A camera turret of about 2 kg hangs from this plate, and the plate stands on four rubber mounts. Centre everything on the turret's vertical axis.

- Rubber mounts: M4 studs from below at ±42, ±42.
- Turning drive: a round body of 55 mm hangs down through the plate. Its 76 mm flange lies on top, held by four M3 screws from above, on a 67 mm circle at 45°. They have 5.5 mm of thread left below the flange.
- A plastic bridge stands on top, held by two 2.9 mm screws from below, at 0, ±46.

On landing the turret pulls at 6.3 g, about 124 N. The finished turret is pushed up as one unit through an opening of 112 x 116 mm with 10 mm corners, and your plate has to pass it. Little height is free. Twelve a year.

All the fixings lie in one plane, so a flat plate cut by laser is enough. It measures 102 x 106 mm with 9 mm corners, and passes the opening with 5 mm to spare on each side.

The drive's screws come from above, and the plate itself is tapped M3, which saves four loose nuts. The turret's pull on landing presses the flange down on the plate, so the screws only clamp it. At 3 mm thick the plate gives them six turns of thread, enough to tighten them firmly. Nylon or plywood would not hold such threads, hence aluminium 6061.

Each rubber mount is 26 mm from the nearest drive screw. A quarter of the landing pull, 31 N on each mount, bends a strip about 40 mm wide there with roughly 13 MPa, so threads and not bending set the thickness.

The middle hole is 55.3 mm and centres the drive's body. Between it and the tapped holes 4.3 mm of metal remains. The mounts get 4.5 mm holes and the bridge 3.4 mm. The plate is anodised with its threads masked.

CAD program (build123d, mm):

```python
"""Turret plate."""

import math
from build123d import *

SIDES = (-1, 1)  # right, left
GLUE = 0.15  # bond line
FIT = 2 * GLUE  # clearance of printed and laser-cut holes
CLEARANCE = {3: 3.4, 4: 4.5, 5: 5.5, 6: 6.6}  # ISO 273
TURRET_PLATE_T = 3
DAMPERS = [(e * 42, s * 42) for e in SIDES for s in SIDES]
BRIDGE_Y = 46
DRIVE_D = 55
DRIVE_PCD = 67
CUT = Mode.SUBTRACT
HERE = [Location()]


def spots(points, z=0, base=Location()):
    return [base * Pos(x, y, z) for x, y in points]


def circle_of(count, pcd, start=0):
    turns = [math.radians(start + 360 * k / count) for k in range(count)]
    return [(pcd / 2 * math.cos(t), pcd / 2 * math.sin(t)) for t in turns]


def pins(places, d, z0, z1, mode=Mode.ADD):
    """A round boss at each place, from z0 to z1 along its axis."""
    add([Solid.make_cylinder(d / 2, z1 - z0, Plane(p).offset(z0)) for p in places], mode=mode)


def holes(places, d, z0, z1):
    pins(places, d, z0, z1, CUT)


def slab(place, length, width, radius, z0, z1, mode=Mode.ADD):
    """A pad or pocket with round corners."""
    with BuildSketch(Plane(place).offset(z0)) as outline:
        RectangleRounded(length, width, radius)
    extrude(outline.sketch, amount=z1 - z0, mode=mode)


MOUNT_SCREWS = circle_of(4, DRIVE_PCD, 45)
BRIDGE_SCREWS = [(0, s * BRIDGE_Y) for s in SIDES]

with BuildPart() as plate:
    slab(Location(), 102, 106, 9, 0, TURRET_PLATE_T)
    holes(HERE, DRIVE_D + FIT, 0, TURRET_PLATE_T)
    holes(spots(DAMPERS), CLEARANCE[4], 0, TURRET_PLATE_T)
    holes(spots(BRIDGE_SCREWS), CLEARANCE[3], 0, TURRET_PLATE_T)
    holes(spots(MOUNT_SCREWS), 3, 0, TURRET_PLATE_T)

result = plate.part
```
